Closes the bore through which a worm shaft's bearing end is reached in a rotary table, keeping gear oil in and coolant out; it must come out again when backlash is reset. Measured inward from the casting's outer face, the seat is 72 H7 and 7 mm deep, ending at a 0.5 mm wide shoulder. At the tightest place the shaft's end, 20 mm across, stops 2.5 mm below the face, a 38 mm nut 3 mm below, and four screw heads reaching 69.5 mm across 8 mm below. On two of the three places a removable 2 mm sheet with a 73 mm hole lies on the face. The oil room vents at 0.2 bar. We need 600 a year.

The cap has to seal, stay put without screws and still be removable. At 0.2 bar the oil pushes with only 81 N, so a press fit is enough: 72.06 mm outside gives 0.03 to 0.06 mm of interference in the H7 bore. Stainless 304 needs no paint on the fitted diameter and resists coolant.

It is turned from bar. A 60 mm hollow, 7 mm deep, leaves a 4 mm disc and a 6 mm rim. A solid cap would hit the shaft's end. The rim has a groove 2.7 mm wide and 1.55 mm deep for a 2 mm O-ring.

A second groove, 2 mm wide and 2 mm deep, lies just outside the casting's face. A split puller grips there, once the sheet, where there is one, is off.

CAD program (build123d, mm):

```python
"""Worm cap."""

from build123d import *

SHEET = 2
CAP_PRESS = 0.06
EDGE = 0.5  # broken edges
GROOVE_W = 2.7
GROOVE_DEEP = 1.55
CAP_D = 72
CAP_IN = 7
CAP_OUT = 4
CAP_HOLLOW = 60
CAP_NECK = 68


def outline(points, plane=Plane.XY, radius=0):
    """A polygon; a third number rounds that corner, and radius all of them."""
    spots = [tuple(p)[:2] for p in points]
    with BuildSketch(plane, mode=Mode.PRIVATE) as sketch:
        turning = sum(a[0] * b[1] - a[1] * b[0] for a, b in zip(spots, [*spots[1:], spots[0]]))
        Polygon(*(spots if turning > 0 else spots[::-1]), align=None)
        if radius:
            fillet(sketch.vertices(), radius)
        for u, v, corner in (p for p in points if len(p) > 2):
            fillet(sketch.vertices().sort_by_distance((u, v))[0], corner)
    return sketch.sketch


def corners(u0, u1, v0, v1):
    return [(u0, v0), (u1, v0), (u1, v1), (u0, v1)]


def turned(points, mode=Mode.ADD, at=Location()):
    """Revolves a section of (diameter, z) about z; a third number chamfers that corner."""
    spots, section = [Vector(p[0] / 2, p[1]) for p in points], []
    for k, p in enumerate(points):
        neighbours = (spots[k - 1], spots[(k + 1) % len(spots)])
        section += [spots[k] + (n - spots[k]).normalized() * p[2] for n in neighbours] if len(p) > 2 else [spots[k]]
    revolve(at * outline([(p.X, p.Y) for p in section], Plane.XZ), Axis.Z.located(at), mode=mode)


def ring_groove(d0, d1, z0, z1):
    turned(corners(d0, d1, z0, z1), Mode.SUBTRACT)


def radial_groove(d, z, inward=1, deep=GROOVE_DEEP):
    """O-ring groove that seals against diameter d."""
    ring_groove(d - inward * 2 * deep, d, z - GROOVE_W / 2, z + GROOVE_W / 2)


with BuildPart() as cap:
    turned([(0, CAP_OUT), (CAP_D + CAP_PRESS, CAP_OUT, EDGE), (CAP_D + CAP_PRESS, -CAP_IN, 0.3), (CAP_HOLLOW, -CAP_IN), (CAP_HOLLOW, 0), (0, 0)])
    radial_groove(CAP_D + CAP_PRESS, -CAP_IN / 2)
    ring_groove(CAP_NECK, CAP_D + CAP_PRESS, 0, SHEET)  # for a split puller, to reach the backlash setting; as wide as the sheet on the casting's face is thick

result = cap.part
```
